This pin is one of the two on which a log grapple's outer jaw swings. The pieces along it, measured from the grapple's centre plane, are:

| Piece | From | To |
|---|---|---|
| Jaw's inner ear | 69 | 77 |
| Frame's bronze bushes, 30 mm bore | 79.5 | 112.5 |
| Jaw's spacer and tine | 114 | 145 |
| Retaining flag, 30.2 mm bore | 145 | 151 |

- The two bushes leave a 2 mm gap at 96 mm, where grease must arrive.
- The pin stays still in the jaw and turns in the bushes, through about 105 degrees.
- The flag holds it: it is welded to the pin's outer end and screwed to the tine with one M8 screw.
- The frame loads it with up to 65 kN, when this jaw alone is loaded at the cylinder's relief pressure.
- Grease comes from outside through an M8 × 1 nipple, which logs must not knock off.
- It must go in and out from outside by hand tools. Mud and rain reach its ends.
- 600 a year.

Taking the frame's load at 96 mm, and the supports at the middle of ear and tine, the pin bends with about 980 N m. At 29.92 mm diameter that is some 370 MPa. 42CrMo4 carries it and hardens for the bronze bushes. The pin is turned, hardened and ground. The flag is then welded to its outer end, which is first warmed to about 300 °C against cracks, and the two are zinc plated together.

It is 86 mm long, from 67 to 153 mm, so it stands 2 mm out of the ear and of the flag. The inner end tapers over 2 mm to find the bushes. The 0.08 mm of play lets it slide in by hand.

A 5 mm grease way runs in from the outer end, and a 3 mm cross hole opens at 96 mm, in the gap between the bushes. The nipple's thread starts at the bottom of a well 20 mm wide and 10 mm deep. The nipple is 9.5 mm high, so it ends 0.5 mm inside the well, where logs don't reach it. A 6 mm well would shelter only its foot and hexagon, and leave its head standing out by 3.5 mm for a log to knock off. The well's width lets the grease gun's coupler in, and leaves a wall of 5 mm.

The part in CadQuery (millimetres):

```python
"""Outer pin."""

import cadquery as cq

M8_FINE_D, M8_FINE_PITCH, M8_FINE_CORE = 8, 1, 7
POINT = 0.3  # length of a 118 degree drill point, in diameters
PIN_PLAY = 0.08
MAIN_D = 30
BOSS_X = (82, 110)
TINE_T, OUTER_X = 10, 135
EAR_X = 69
FLAG_T = 6
PIN_PROUD = 2
PIN_LEAD = 2
WELL_D, WELL_DEPTH, GREASE_D, GREASE_OUTLET = 20, 10, 5, 3  # the well covers the 9.5 high nipple and lets the grease gun's coupler in
END = OUTER_X + TINE_T + FLAG_T + PIN_PROUD
LENGTH, GREASE = END - EAR_X + PIN_LEAD, END - sum(BOSS_X) / 2  # lengths from the nipple's end


def turned(points):
    """Piece turned about Z, from (radius, z) points."""
    return cq.Workplane("XZ").polyline(points).close().revolve(360, (0, 0, 0), (0, 1, 0))


def drilling(top, mouth, d, depth):
    """Drilling down from z = top, with its point; mouth holds the (radius, depth) points above the core."""
    outline = [(0, 0), *mouth, (d / 2, depth), (0, depth + POINT * d)]
    return turned([(r, top - z) for r, z in outline])


def pin_outside():
    """From the nipple's end at z = 0 downward."""
    r = (MAIN_D - PIN_PLAY) / 2
    return [(r - 1.5, 0), (r, -1.5), (r, PIN_LEAD - LENGTH), (r - 1, -LENGTH)]


def greased_pin():
    tapped = 8
    mouth = [(M8_FINE_D / 2, 0), (M8_FINE_D / 2, tapped), (M8_FINE_CORE / 2, tapped)]
    nipple_hole = drilling(-WELL_DEPTH, mouth, M8_FINE_CORE, tapped + 2 * M8_FINE_PITCH)
    grease_way = drilling(0, [(GREASE_D / 2, 0)], GREASE_D, GREASE + 2)
    outlet = cq.Workplane("YZ", origin=(0, 0, -GREASE)).circle(GREASE_OUTLET / 2).extrude(MAIN_D / 2)
    return (
        turned([(0, -WELL_DEPTH), (WELL_D / 2, -WELL_DEPTH), (WELL_D / 2, 0), *pin_outside(), (0, -LENGTH)])
        .cut(nipple_hole)
        .cut(grease_way)
        .cut(outlet)
    )


result = greased_pin()
```
